People hit emergency stops hard. Ours sits in a thin plastic cover on a driverless carrier, and a blow of 500 N must not push the cover in. Carry that blow to the frame; there are two buttons a vehicle, so 2,000 a year.

Measure from the button's axis and the cover's flat underside around it. The frame's rail has an upright face 22 mm outboard of the axis, and its top edge is about 96 mm below the cover at the front button; at the rear one it slopes from 70 to 105 mm below. It offers two M5 threads, 108 and 122 mm below the cover and 11 mm from the axis toward the vehicle's nearer end. The button's nut reaches 15.6 mm from the axis, and its cable leaves straight down. The cover is lifted off for service and must seat on its own ledges, not on your part.

Between the button's nut and the rail's face there are about 6 mm. A flat strip fits there: 3 mm S235, laser-cut, tumbled and zinc-plated, screwed to the rail and standing upright under the cover. It needs no bend.

The strip stops 0.5 mm short of the cover. The cover therefore rests on its ledges, and touches the strip only when someone strikes the button.

The strip stands up to 105 mm above the rail's edge. At 30 mm wide it would buckle, as a free-standing post, at π² x 206,000 x 67.5 / (4 x 105²) = 3.1 kN, six times the blow.

It is centred 3 mm from the button's axis toward the vehicle's nearer end, so it stands beside the button and still takes in both screws, which lie toward one edge. The corners have a 4 mm radius.

The part in CadQuery (millimetres):

```python
"""Button stay. Stands under the cover beside a stop button, and takes a blow on it to the rail.

Drawn where the front one stands: x runs along the vehicle, with the front toward -x, y is the height
above the floor, and z the thickness. The button's axis is at x = -417.9, the cover's underside at y = 232."""

import cadquery as cq

CLEAR = {3: 3.4, 4: 4.5, 5: 5.5, 6: 6.6, 8: 9, 10: 11}  # ISO 273 medium
SKIN = 3
SEAM = 0.5
STOP_Z = 235
STAY_W = 30
STAY_Y = -421
STAY_SCREWS = [(-429, z) for z in (110, 124)]
BRACKET_T = 3

low, high = STAY_SCREWS[0][1] - 10, STOP_Z - SKIN - SEAM
stay = (
    cq.Workplane("XY")
    .center(STAY_Y, (low + high) / 2)
    .rect(STAY_W, high - low)
    .extrude(BRACKET_T)
    .edges("|Z")
    .fillet(4)
    .cut(cq.Workplane("XY").pushPoints(STAY_SCREWS).circle(CLEAR[5] / 2).extrude(BRACKET_T))
)

result = stay
```
